A pipetting workstation's head must come out to the front for new seals. A clamp on each side holds it up against the carriage floor. In mm, x outward from the head's centreline, z up from the floor's underside.
- Floor: M4 threads at x 77.5, 16 in front of and behind the head's middle.
- Head: an ear 6 thick and 46 long lies against the floor from x 56 to 72. Below it, the head's side is at x 56.
- With the screws tight, the ear must be squeezed against the floor.
- With them eased by one turn, 0.7 mm, the head must stay hanging and slide forward.
- Ejecting tips pulls the head down with 610 N, half on each side.
- Wiped with 70% ethanol.
- The workstation has two; 400 a year are needed.

The same piece has to grip when tight and act as a rail when eased. Its section is an L, 27 mm wide and 12 high, with a lip 6 mm thick under the ear.

If the whole top touched the floor, the screws would press clamp against floor and might leave the ear loose. So only a heel 2 mm wide at the outer edge touches, and the rest stands 0.5 mm clear. The clamp rocks on this heel and the screws squeeze the ear. Eased, the lip drops slightly and the ear slides along it.

Even with all 305 N on the lip's edge, 15.3 mm out, the 46 x 6 mm root sees 305 x 15.3 / 276 = 17 MPa. The screws bend it more. Two M4 of class 8.8 pull with about 4 kN each, 4.5 mm in from the heel. If the ear is a shade thin, the lip meets it at its edge, 25 mm in from the heel, with 8000 x 4.5 / 25 = 1440 N, which makes 1440 x 15.3 / 276 = 80 MPa. Both together are 97 MPa, and 6061-T6 yields at about 275 MPa.

The lip stops 1 mm short of the head's side, and the ear has 0.3 mm of side play. Screw heads are sunk from below. The piece is milled from aluminium 6061-T6, tumbled and anodised. Being symmetrical front to rear, it fits either side when turned round.

CAD program (build123d, mm):

```python
"""Head clamp."""

from typing import NamedTuple
from build123d import *

UP, DOWN, RIGHT, LEFT, AFT, FORE = (0, 0, 1), (0, 0, -1), (1, 0, 0), (-1, 0, 0), (0, 1, 0), (0, -1, 0)
CUT = Mode.SUBTRACT
CLEARANCE = {3: 3.4, 4: 4.5, 5: 5.5, 6: 6.6}
COUNTERBORE = {3: 6.5, 4: 7.8, 5: 9.5, 6: 11}
WASHER = {4: (9, 4.3, 0.8), 5: (10, 5.3, 1)}
FOOT_H = 17
BASE_T = 18
DECK = FOOT_H + BASE_T
SHEET = 1.52
GAP = 0.5
BACK = 171
TOP = 678
BACK_IN = BACK - SHEET
FRONT_X = 98
FRONT_PLAY = 0.25
FIXING_X = 143
SLOT_Z = (183, 480)
FACE = -179
SEAM = -143
WALL = 3
BRACE_SCREW_Z = 617
WINDOW_Z = 545.5
SCREEN = (244, 160, 20)
SCREEN_BOSS = 8
HEAD_Y = -63
WELL = 9
STATION = 135
STATIONS = [STATION * (k - 1.5) for k in range(4)]
COLUMNS = [STATIONS[2] + WELL * k for k in range(1, 12)]  # one column of tips steps across the first plate
TRAY_Z = 78
PEDESTAL_H = 30
PEDESTAL_SEAT = 13
TRAY_RAIL_Y = 33
TRAY_BLOCK_X = 38
BAR_L = 480
BAR_H = 11.11
BAR_Y = -11
BAR_Z = TRAY_Z - BAR_H
TRAY_SENSORS = [(-64, 15), (-72, -1), (-88, 7)]
CODES = [(0, 1), (0, 2), (1, 2), (0,)]
COLUMN_CODE = (2,)
FLAGS = [(x, TRAY_SENSORS[k]) for x, code in zip(STATIONS + COLUMNS, CODES + [COLUMN_CODE] * len(COLUMNS)) for k in code]
EAR_X = 72
EAR_W = 46
EAR_T = 6
BLOCK_Z = 237
BLOCK_H = 53
SEAL_PLATE_H = 16
SEAL_Z = BLOCK_Z + BLOCK_H
FLOOR_Z = SEAL_Z + SEAL_PLATE_H
BLOW_OUT = 2
EJECT = 13
SLAT_Z = FLOOR_Z + BLOW_OUT + EJECT
SLAT_T = 1.9
PISTON_PLATE, PISTON_PLATE_Z = (110, 76, 10), SLAT_Z + SLAT_T
HEAD_SCREWS = [(x * WELL, HEAD_Y + y * WELL) for x in (-5, 0, 5) for y in (-3, 3)]
CLAMP_X, CLAMP_H, CLAMP_HEEL = (57, 84), 12, 2
PLATE = 12
FRAME_TOP = SLOT_Z[1]
UPRIGHT_T = 15
UPRIGHT_Z = 150
LIP = 1.5  # rails, blocks and arms are pushed against milled edges of this height, which keep the nozzles level
ARM_X = 63
ARM_Z = FLOOR_Z + PLATE
ARM_TOP = 435
FLOOR_Y = (-110, -8)
SADDLE_Y = 58
LIFT_RAIL_X = 38
LIFT_RAIL_Z = 315
LIFT_BLOCK_Z = (330, 405)
SCREW_Y = 34
BRACKET_Z = 352
DRIVE_T = 15
DRIVE_X = 38
DRIVE_LEG = 11
MOTOR_Z = 558
BEARING_Z = FRAME_TOP + DRIVE_T
BEARING_HOLES = 29.7
MOTOR_HOLES = 47.14
MOTOR_FLANGE = 5
RAM_Z, RAM_H, RAM_FOOT, RAM_Y = PISTON_PLATE_Z + PISTON_PLATE[2], 63, 10, (-81, -29)
RAM_SCREW_X = 36
PUMP_RAIL_Z = 375
PUMP_BLOCK_Z = 364
HANGER_T = 10
BRIDGE_TOP = ARM_TOP + PLATE
BOARD = (130, 100, 1.6)
BOARD_Z = 390
BOARD_HOLES = (120, 90)
STANDOFF = 10
INLET_Z = 80
INLET_T = 1.9
INLET_Y = BACK_IN - GAP
POST_X = 34
POST_Y = -45
POST_Z = 515


class Guide(NamedTuple):
    """A miniature profile rail and its block."""
    rail_w: float
    rail_h: float
    height: float
    width: float
    length: float
    lift: float
    holes: tuple


class Nut(NamedTuple):
    """A flanged nut on a lead or ball screw."""
    d: float
    lead: float
    body: float
    length: float
    flange: float
    flange_t: float
    holes: float
    m: int


class Bolts(NamedTuple):
    """Like screws of one joint: their heads bear at the seats and point along way; the thread begins after the grip."""
    m: int
    length: float
    grip: float
    way: tuple
    seats: list
    standard: str = "ISO4762"


def corners(a, b, u=0, v=0):
    return [(u + i * a / 2, v + j * b / 2) for i in (-1, 1) for j in (-1, 1)]


def row(count, step, middle=0):
    return [middle + step * (k - (count - 1) / 2) for k in range(count)]


def level(spots, z):
    return [(x, y, z) for x, y in spots]


def both(x):
    return -x, x


MGN12C, MGN15H = Guide(12, 8, 13, 27, 34.7, 3, (15, 20)), Guide(15, 10, 16, 32, 58.8, 4, (25, 25))
PUMP_NUT = Nut(10, 2, 16, 20, 32, 5, 17, 3)
TRAY_HOLES, LIFT_HOLES, PUMP_HOLES = (0, *both(75), *both(175), *both(250)), row(7, 40), row(3, 40)
LIFT_RAIL_Y, HANGER_Y = SADDLE_Y + PLATE + MGN15H.height, RAM_Y[1] + MGN15H.height
UPRIGHT_Y = LIFT_RAIL_Y - LIP
BAY_Y, FRAME_X = UPRIGHT_Y + UPRIGHT_T, FRONT_X + PLATE
SUPPLY_Y, SUPPLY_HOLES = BAY_Y + INLET_T, (UPRIGHT_Z + 35, UPRIGHT_Z + 113)
TRAY_BLOCKS = [(x, HEAD_Y + y) for y in both(TRAY_RAIL_Y) for x in both(TRAY_BLOCK_X)]
LIFT_BLOCKS = [(x, z) for x in both(LIFT_RAIL_X) for z in LIFT_BLOCK_Z]
BOLTS = {  # those of frame, drives and head are set with thread lock, as are set and shoulder screws, nozzles and stripper rods
    "Frame screw": Bolts(6, 25, 11.5, DOWN, [(x, y, DECK - 11.5) for x in both(FRONT_X + PLATE / 2) for y in (14, 80, 146)]),
    "Pedestal screw": Bolts(5, 25, PEDESTAL_SEAT + WASHER[5][2], UP, level(corners(256, 44, 0, HEAD_Y), DECK + PEDESTAL_SEAT + WASHER[5][2])),
    "Upright screw L": Bolts(6, 25, PLATE, LEFT, [(-FRAME_X, UPRIGHT_Y + UPRIGHT_T / 2, z) for z in row(4, 90, 305)]),
    "Upright screw R": Bolts(6, 25, PLATE, RIGHT, [(FRAME_X, UPRIGHT_Y + UPRIGHT_T / 2, z) for z in row(4, 90, 305)]),
    "Drive plate screw": Bolts(6, 25, DRIVE_T, UP, [(x, y, BEARING_Z) for x in both(FRONT_X + PLATE / 2) for y in (SCREW_Y, 70)]),
    "Drive screw": Bolts(5, 20, 9.5, DOWN, level(corners(2 * DRIVE_X - DRIVE_LEG, 30, 0, SCREW_Y), BEARING_Z - 9.5)),
    "Bearing screw": Bolts(4, 20, 10, UP, level(corners(BEARING_HOLES, BEARING_HOLES, 0, SCREW_Y), BEARING_Z + 10)),
    "Lift motor screw": Bolts(4, 12, MOTOR_FLANGE, UP, level(corners(MOTOR_HOLES, MOTOR_HOLES, 0, SCREW_Y), MOTOR_Z + MOTOR_FLANGE)),
    "Lift rail screw": Bolts(3, 12, 5.5, FORE, [(x, LIFT_RAIL_Y - 5.5, LIFT_RAIL_Z + z) for x in both(LIFT_RAIL_X) for z in LIFT_HOLES]),
    "Lift block screw": Bolts(3, 12, 8.5, FORE, [(x, SADDLE_Y + 3.5, z) for at in LIFT_BLOCKS for x, z in corners(*MGN15H.holes, *at)]),
    "Bracket screw": Bolts(5, 16, 6.5, AFT, [(x, SADDLE_Y + 6.5, z) for x, z in corners(30, 18, 0, BRACKET_Z + 24)]),
    "Arm screw": Bolts(5, 16, 6.5, AFT, [(x, SADDLE_Y + 6.5, z) for x in both(ARM_X) for z in row(3, 48, (ARM_Z + ARM_TOP) / 2)]),
    "Floor screw": Bolts(5, 16, 6.5, DOWN, level(corners(2 * ARM_X, 64, 0, HEAD_Y), ARM_Z - 6.5)),
    "Bridge screw": Bolts(5, 20, PLATE, UP, level(corners(2 * ARM_X, 64, 0, HEAD_Y), BRIDGE_TOP)),
    "Hanger screw": Bolts(5, 20, PLATE, UP, [(x, HANGER_Y + HANGER_T / 2, BRIDGE_TOP) for x in both(25)]),
    "Pump rail screw": Bolts(3, 12, 5.5, FORE, [(0, HANGER_Y - 5.5, PUMP_RAIL_Z + z) for z in PUMP_HOLES]),
    "Pump block screw": Bolts(3, 20, 16.5, FORE, [(x, RAM_Y[1] - 16.5, z) for x, z in corners(*MGN15H.holes, 0, PUMP_BLOCK_Z)]),
    "Pump nut screw": Bolts(3, 12, PUMP_NUT.flange_t, UP, level(corners(PUMP_NUT.holes, PUMP_NUT.holes, 0, HEAD_Y), RAM_Z + RAM_H + PUMP_NUT.flange_t)),
    "Pump motor screw": Bolts(4, 12, MOTOR_FLANGE, UP, level(corners(MOTOR_HOLES, MOTOR_HOLES, 0, HEAD_Y), BRIDGE_TOP + MOTOR_FLANGE)),
    "Slat screw": Bolts(3, 8, SLAT_T, DOWN, level(HEAD_SCREWS, SLAT_Z)),  # at the end of the stroke their heads enter the seal plate's counterbores
    "Head screw": Bolts(3, 16, 9, UP, level(HEAD_SCREWS, SEAL_Z + 9)),
    "Tray rail screw": Bolts(3, 8, 3.5, DOWN, [(x, HEAD_Y + y, TRAY_Z - 3.5) for y in both(TRAY_RAIL_Y) for x in TRAY_HOLES]),
    "Tray block screw": Bolts(3, 20, 17, DOWN, [(x, y, DECK + PEDESTAL_H - 17) for at in TRAY_BLOCKS for x, y in corners(*MGN12C.holes, *at)]),
    "Bar screw": Bolts(3, 12, 8, DOWN, [(x, HEAD_Y + BAR_Y, TRAY_Z - 8) for x in (*both(BAR_L / 2 - 8), *both(BAR_L / 2 - 25))]),
    "Flag screw": Bolts(3, 5, 0, DOWN, [(at + x, HEAD_Y + y, TRAY_Z) for at, (x, y) in FLAGS]),
    "Supply screw": Bolts(3, 5, INLET_T, FORE, [(0, BAY_Y, z) for z in SUPPLY_HOLES]),
    "Supply plate screw": Bolts(4, 8, INLET_T, AFT, [(x, SUPPLY_Y, z) for x in both(55) for z in SUPPLY_HOLES], "ISO7380"),
    "Board screw": Bolts(3, 8, BOARD[2], AFT, [(x, BAY_Y + STANDOFF + BOARD[2], z) for x, z in corners(*BOARD_HOLES, 0, BOARD_Z)]),
    "Inlet screw": Bolts(3, 10, 2 + INLET_T, AFT, [(x, INLET_Y + 2, INLET_Z) for x in both(20)], "ISO7380"),
    "Inlet bracket screw": Bolts(4, 8, INLET_T, UP, [(x, INLET_Y - 18, DECK + INLET_T) for x in both(52)], "ISO7380"),
    "Front screw L": Bolts(4, 16, PLATE + FRONT_PLAY, LEFT, [(-FRAME_X, 14, z) for z in row(3, 165, 275)]),
    "Front screw R": Bolts(4, 16, PLATE + FRONT_PLAY, RIGHT, [(FRAME_X, 14, z) for z in row(3, 165, 275)]),
    "Side screw": Bolts(4, 16, 11.5, DOWN, [(x, y, DECK - 11.5) for x in both(FIXING_X) for y in (58, 122)]),
    # These three take no thread lock: eased by one turn, they let the hood lift off and the head slide out on its clamps
    "Hood screw": Bolts(4, 8, SHEET, FORE, [(x, FLOOR_Y[0], (ARM_Z + ARM_TOP) / 2) for x in both(ARM_X)], "ISO7380"),
    "Ram screw": Bolts(4, 20, RAM_FOOT + WASHER[4][2], UP, [(x, HEAD_Y, RAM_Z + RAM_FOOT + WASHER[4][2]) for x in both(RAM_SCREW_X)]),
    "Clamp screw": Bolts(4, 16, 7.5, DOWN, level(corners(155, 32, 0, HEAD_Y), FLOOR_Z - 7.5)),
    "Mast screw": Bolts(4, 8, SHEET, UP, [(POST_X + u, POST_Y, BRIDGE_TOP + SHEET) for u in (12, 22)], "ISO7380"),
    "Post screw": Bolts(4, 8, SHEET, FORE, [(-POST_X - u, -SHEET, POST_Z) for u in (12, 22)], "ISO7380"),
    "Screen screw": Bolts(4, 8, 2, AFT, [(x, FACE + WALL + SCREEN_BOSS + 2, z) for x, z in corners(200, SCREEN[1] + 16, 0, WINDOW_Z)], "ISO7380"),
    "Bezel screw": Bolts(4, 8, SHEET, AFT, [(x, SEAM + SHEET, 480) for x in both(FIXING_X)], "ISO7380"),
    "Brow screw": Bolts(4, 8, 2 * SHEET, AFT, [(x, SEAM + 2 * SHEET, BRACE_SCREW_Z) for x in both(FIXING_X)], "ISO7380"),
    "Brace screw": Bolts(4, 8, SHEET, AFT, [(x, SHEET, BRACE_SCREW_Z) for x in both(70)], "ISO7380"),
    "Back screw": Bolts(4, 8, SHEET, AFT, [(x, BACK, z) for x in both(FIXING_X) for z in row(3, 265, 340)], "ISO7380"),
    "Top screw": Bolts(4, 8, SHEET, UP, [(x, y, TOP) for y in (13, BACK - 13) for x in both(70)], "ISO7380"),
}
PEDESTAL_AT, TRAY_AT, BAR_AT, BLOCK_AT, SEAL_AT, FLOOR_AT, SLAT_AT, PISTON_PLATE_AT, RAM_AT, BRIDGE_AT = (
    Vector(0, HEAD_Y, z) for z in (DECK, TRAY_Z, BAR_Z, BLOCK_Z, SEAL_Z, FLOOR_Z, SLAT_Z, PISTON_PLATE_Z, RAM_Z, ARM_TOP))


def facing(spot, way):
    """A place whose z points along way."""
    return Location(Plane(spot, x_dir=AFT if Vector(way).X else RIGHT, z_dir=way))


def disc(d, z0, z1, mode=Mode.ADD):
    with Locations((0, 0, (z0 + z1) / 2)):
        Cylinder(d / 2, z1 - z0, mode=mode)


def drill(spots, way, d, depth):
    """Holes that open toward way."""
    with Locations(*[facing(spot, way) for spot in spots]):
        disc(d, -depth, 0, CUT)


def seats(name, at=Vector(), deeper=0):
    return [Vector(seat) - at - Vector(BOLTS[name].way) * deeper for seat in BOLTS[name].seats]


def clearance_holes(at, *names, sunk=0):
    for name in names:
        bolts = BOLTS[name]
        drill(seats(name, at), bolts.way, CLEARANCE[bolts.m], bolts.grip)
        if sunk:
            drill(seats(name, at, -sunk), bolts.way, COUNTERBORE[bolts.m], sunk)


(lip, heel), step = CLAMP_X, EAR_X + 0.3
with BuildPart() as clamp:
    with BuildSketch(Plane.XZ):  # a rail: it rocks on its heel, so that the screws squeeze the head's ear
        Polygon((lip, -CLAMP_H), (heel, -CLAMP_H), (heel, 0), (heel - CLAMP_HEEL, 0), (heel - CLAMP_HEEL, -GAP), (step, -GAP),
                (step, -EAR_T), (lip, -EAR_T), align=None)
    extrude(amount=EAR_W / 2, both=True)
    clearance_holes(FLOOR_AT, "Clamp screw", sunk=CLAMP_H)

result = clamp.part
```
